- What it does: holds a large dome eye on the side of a toy ant's head, and carries part of the brow above it.
- Datum: centre of its footprint, at the base.
- Below: two studs, 4.9 mm across and 1.8 mm high, at 4 mm fore and aft.
- Eye: presses on sideways, over four studs of the same size in an 8 mm square. Their centres lie 4 mm fore and aft, at heights of 4 and 12 mm.
- Above: bricks on the same 8 mm grid; heights go in steps of 3.2 mm.
- Room: 16.2 mm fore and aft between neighbours. Inboard, an antenna's foot comes within 4.7 mm of the centre.
- Handling: pressed together and pulled apart by children's fingers, indoors.
- Quantity: 40,000 a year.

The upper side studs reach 12 + 2.45 = 14.45 mm, so four plates, 12.8 mm, are too low. Five give 16 mm, and the brick stays on the height grid. Its footprint is 15.8 × 7.8 mm, 0.1 mm inside the grid on each side.

I mould it in ABS for its lasting grip on studs. The 1.5 mm walls leave 4.8 mm between them, 0.1 mm less than a stud. This grip is straight for the lowest 2 mm; above that the room is drafted so the deep core pulls out. A 3.2 mm pin stands between the two studs below, and a thin rib ties it to the walls higher up.

The four side studs cannot leave a mould that opens upwards, so one slide forms that whole face. Two ordinary studs on top take the brow and whatever else is built there.

CAD program (CadQuery, mm):

```python
"""Eye brick."""

import math
import cadquery as cq

PITCH = 8
PLATE = 3.2  # height of one level; a brick is three
GAP = 0.1  # each side, inside the grid
STUD_D, STUD_H = 4.9, 1.8
GRIP_H = 2  # the straight part of an underside
WALL, ROOF = 1.5, 1.2
BAR_D = 3.2
DIMPLE_D = 2.6  # cores a stud from below
LEAD_IN = 0.3
DRAFT, ROUND_DRAFT = 0.5, 0.8  # on flat walls and on round cores
SIDE_STUD_LEVELS = 5
LEAN = math.tan(math.radians(ROUND_DRAFT))

LENGTH, WIDTH = 2 * PITCH - 2 * GAP, PITCH - 2 * GAP
HEIGHT = SIDE_STUD_LEVELS * PLATE


def underside(depth):
    """The room under a brick: straight where it grips the studs, drafted above, round its tubes or pins."""
    length, width, rise = LENGTH - 2 * WALL, WIDTH - 2 * WALL, depth - GRIP_H
    upper = cq.Workplane("XY", origin=(0, 0, GRIP_H))
    pin = (
        cq.Workplane("XZ")
        .polyline([(0, 0), (BAR_D / 2, 0), (BAR_D / 2, GRIP_H), (BAR_D / 2 + rise * LEAN, depth), (0, depth)])
        .close()
        .revolve(360, (0, 0), (0, 1))
    )
    # ribs tie the pins to the walls
    rib = upper.rect(ROOF, WIDTH).extrude(rise, taper=-ROUND_DRAFT)
    return (
        cq.Workplane("XY")
        .rect(length, width)
        .extrude(GRIP_H)
        .union(upper.rect(length, width).extrude(rise, taper=DRAFT))
        .cut(pin)
        .cut(rib)
    )


studs = (
    cq.Workplane("XY", origin=(0, 0, HEIGHT))
    .rarray(PITCH, PITCH, 2, 1)
    .circle(STUD_D / 2)
    .extrude(STUD_H)
    .faces(">Z")
    .edges()
    .chamfer(LEAD_IN)
)

dimples = (
    cq.Workplane("XY", origin=(0, 0, HEIGHT - ROOF))
    .rarray(PITCH, PITCH, 2, 1)
    .eachpoint(cq.Solid.makeCone(DIMPLE_D / 2, DIMPLE_D / 2 - 0.1, STUD_H))
)

side_studs = (
    cq.Workplane("XZ", origin=(0, -PITCH / 2 + 0.5, HEIGHT / 2))
    .rarray(PITCH, PITCH, 2, 2)
    .circle(STUD_D / 2)
    .extrude(STUD_H + 0.5)
    .faces("<Y")
    .edges()
    .chamfer(LEAD_IN)
)

result = (
    cq.Workplane("XY")
    .rect(LENGTH, WIDTH)
    .extrude(HEIGHT, taper=DRAFT)
    .cut(underside(HEIGHT - ROOF))
    .union(studs)
    .cut(dimples)
    .union(side_studs)
)
```
